- Needed: 300 a year, to shut the service window in the cast drum of a robot's base. Behind it runs a cable chain that is inspected and changed through the window.
- Datum: window centre, on the drum's surface. The radius there is 196.6 mm, and the wall leans in by 1.2° upward.
- Window: 160 mm wide, 180 mm high.
- Threads in the drum: eight M5, at -26.9°, 0 and 26.9° round the drum and at heights -100, 0 and 100, with none in the middle.
- The drum's surface is left as cast. A foam gasket, 3.4 mm thick when squeezed, lies between.
- Room: 110 mm above and below the datum. From 72 mm above it upward, a steel stop under the turning turret sweeps past, 15.4 mm out from the datum.
- Knocks from shoes and pallets; IP54.

The cover has to follow a round wall and press evenly on thick foam. A flat lid would need a flat frame cast onto the drum. A sheet of S235, laser cut and then rolled, needs none.

It is 2 mm thick with an inside radius of 200 mm, which is the drum's 196.6 plus the squeezed gasket. It spans 58.5° and stands 216 mm high, so it laps the window by 18 mm on every side. The screw holes lie 10 mm outside the window and 8 mm from the cover's edge. They are 5.5 mm across, and at most 100 mm apart, so that the thin sheet doesn't bulge between them. With cap screws, whose heads are 5 mm high, the cover stands 10.4 mm off the drum. The drum leans in by 2.1 mm up to the top row, so the turret's stop clears those heads by 7 mm. The edges are tumbled, since hands work here, and the cover is powder coated.

The four corners are cut with a radius of 5 mm. Tumbling only breaks the edges of a square corner, which could still scratch a hand or catch a shoe. The gasket's designer is asked for the same radius, since square foam would stand out by 2 mm at each corner.

CAD program (CadQuery, mm):

```python
"""Service cover. Behind it the waist's chain is inspected, and taken out and opened to change a line.
The origin is the window's centre on the drum's surface; Y points up the drum and Z out of it."""

import math
import cadquery as cq

STOCK = 3
DRAFT = 1.5
CLEAR = {3: 3.4, 4: 4.5, 5: 5.5, 6: 6.6, 8: 9, 10: 11, 12: 13.5, 16: 18}
THICK_GASKET_GAP = 3.4
DRUM_R = 194
DRUM_H = 260
DRUM_LEAN = 1.2
SERVICE_W = 160
SERVICE_H = 180
SERVICE_Z = 139
SERVICE_LAP = 18
SERVICE_T = 2
SERVICE_CORNER = 5  # spares hands and shoes


def lean(height, angle=DRAFT):
    return abs(height) * math.tan(math.radians(angle))


SERVICE_R = DRUM_R + lean(DRUM_H + STOCK - SERVICE_Z, DRUM_LEAN)


def service_angle(lap):
    """Half the angle of the service window, and of that much more."""
    return math.degrees(math.asin(SERVICE_W / 2 / SERVICE_R) + lap / SERVICE_R)


def service_spots():
    """The screws round the service window, as (angle, height)."""
    angle, v = service_angle(SERVICE_LAP - 8), SERVICE_H / 2 + SERVICE_LAP - 8
    return [(i * angle, j * v) for i in (-1, 0, 1) for j in (-1, 0, 1) if i or j]


def service_screws(height):
    """Their places, that far off the drum."""
    return [
        cq.Location((0, v, -SERVICE_R))
        * cq.Location((0, 0, 0), (0, 1, 0), angle)
        * cq.Location((0, 0, SERVICE_R + height))
        for angle, v in service_spots()
    ]


def drum_shell(lap, low, t):
    """A sheet that follows the drum, that far off it, over the service window and that much more."""
    r, half, angle = SERVICE_R + low, SERVICE_H / 2 + lap, service_angle(lap)
    return (
        cq.Workplane("XY", origin=(0, 0, -SERVICE_R))
        .transformed(rotate=(0, -90 - angle, 0))
        .moveTo(r + t / 2, 0)
        .rect(t, 2 * half)
        .revolve(2 * angle, (0, 0, 0), (0, 1, 0))
    )


low = THICK_GASKET_GAP
t = SERVICE_T
window = False

part = (
    drum_shell(SERVICE_LAP, low, t)
    .edges("%LINE and (not |Y)")  # these run through the sheet at its corners
    .fillet(SERVICE_CORNER)
)
if window:
    part = part.cut(drum_shell(0, low - 1, t + 2))

screw = cq.Workplane("XY").cylinder(3 * t, CLEAR[5] / 2).val()
for place in service_screws(low):
    part = part.cut(cq.Workplane(obj=screw.moved(place)))

result = part
```
